The focus drive needs an upright that guides the camera and bears the rear of the focus shaft. Origin: on the deck under the shaft, seen from behind, where the camera is.

The 12 mm brass shaft, turned to 11.95 mm where it runs, lies 17 mm up; a hand on its wheel can lift it with 22 N. A rail, 9 x 75 mm, stands upright on the rear face, 31 mm to the right and centred 38 mm up, with M3 screws 30 mm above and below its middle. On top, 78.5 mm up, sits a stop plate with M4 holes 7 mm to each side. The deck has M4 clearance holes 13 mm left and 20 mm right. In front, a washer and spring need 13 mm, up to a shoulder 25 mm ahead of the rail's face.

The camera weighs 3.8 N, 38 mm behind that face. The spring pushes backward with 15 N. Build rate: 100 a year.

The rail guides the camera that the shaft focuses, so the two have to stay square to each other. I put both on one milled piece and cut the rail's face and the shaft's bore in the same set-up.

The piece is a 12 mm plate, which is what spring and washer leave of the 25 mm. It is 78.5 mm high, up to the stop plate. It reaches 20 mm to the left of the shaft and 39 mm to the right, so the whole width of the rail is backed, with 3.5 mm to spare.

Two M4 threads, 12 mm deep, enter from below on either side of the bore. Spring and camera tip the plate backward with 15 x 17 + 3.8 x 38 = 400 N mm. The screws sit 6 mm from its rear edge and share 67 N, or 89 N with the shaft's lift.

6061 is light and mills well, but bare aluminium would wear under a turning shaft. Hard anodising gives the bore a surface that brass can run on without a bush. A layer of 0.05 mm grows by half its thickness into the bore and narrows it by 0.05 mm, which is all the play the shaft has. So the bore is cut to 12.05 mm, and the 12 mm in the program is its size after anodising.

CAD program (build123d, mm):

```python
"""Column."""

from build123d import *

WHEEL_Y = -111
WHEEL_Z = 157
DECK_Z = 140
OPTIC_Y = -80
SLED_Z = 178
FOCUS_RAIL_HOLES = (-30, 30)
COLUMN_T = 12
BLOCK_HALF = 20
SHAFT_H, RAIL_OFF = WHEEL_Z - DECK_Z, OPTIC_Y - WHEEL_Y
COLUMN_SCREWS = (-13, 20)
COLUMN_TAPS = [(RAIL_OFF, SLED_Z - WHEEL_Z + z) for z in FOCUS_RAIL_HOLES]
SHAFT_D = 12
THROW = 2
SLED_TOP = 14
STOP_T = 6
STOP_SCREW_L = 30
STOP_RISE = THROW + 0.5
STOP_SCREWS = (-7, 7)
COLUMN_Z = SLED_Z + SLED_TOP + STOP_RISE + STOP_SCREW_L - STOP_T
PITCH = {3: 0.5, 4: 0.7, 5: 0.8, 6: 1}
CORE = {3: 2.5, 4: 3.3, 5: 4.2, 6: 5}
LONG_TAP = 12
RAIL_TAP = 7
FLIP = Rot(180, 0, 0)
TO_Y = Rot(-90, 0, 0)
TO_NEG_Y = Rot(90, 0, 0)


def span(x, y, z):
    """A box between pairs of limits."""
    return Solid.make_box(x[1] - x[0], y[1] - y[0], z[1] - z[0], Plane((x[0], y[0], z[0])))


def at(z, points):
    return [Pos(x, y, z) for x, y, *_ in points]


def tapped(size, depth):
    """A blind tapped hole along -z, drilled three pitches deeper."""
    return Solid.make_cylinder(size / 2, depth, Plane(FLIP)).fuse(Solid.make_cylinder(CORE[size] / 2, depth + 3 * PITCH[size], Plane(FLIP)))


def cut(tool, places):
    """Takes the tool out of the part that is being built, at each place."""
    add([place * tool for place in places], mode=Mode.SUBTRACT)


def shaft_support(right, top, screws):
    """The origin is on the focus shaft's axis, in the rear face; y is up."""
    with BuildPart() as block:
        add(span((-BLOCK_HALF, right), (-SHAFT_H, top), (-COLUMN_T, 0)))
        chamfer(block.edges().filter_by(Axis.Z).group_by(Axis.Y)[-1], 5)
        Hole(SHAFT_D / 2)
        cut(tapped(4, LONG_TAP), [Pos(x, -SHAFT_H, -COLUMN_T / 2) * TO_NEG_Y for x in screws])
    return block.part


COLUMN_SIZE = (RAIL_OFF + 8, COLUMN_Z - WHEEL_Z, COLUMN_SCREWS)

with BuildPart() as column:
    add(shaft_support(*COLUMN_SIZE))
    cut(tapped(3, RAIL_TAP), at(0, COLUMN_TAPS))
    cut(tapped(4, LONG_TAP), [Pos(x, COLUMN_Z - WHEEL_Z, -COLUMN_T / 2) * TO_Y for x in STOP_SCREWS])

result = column.part
```
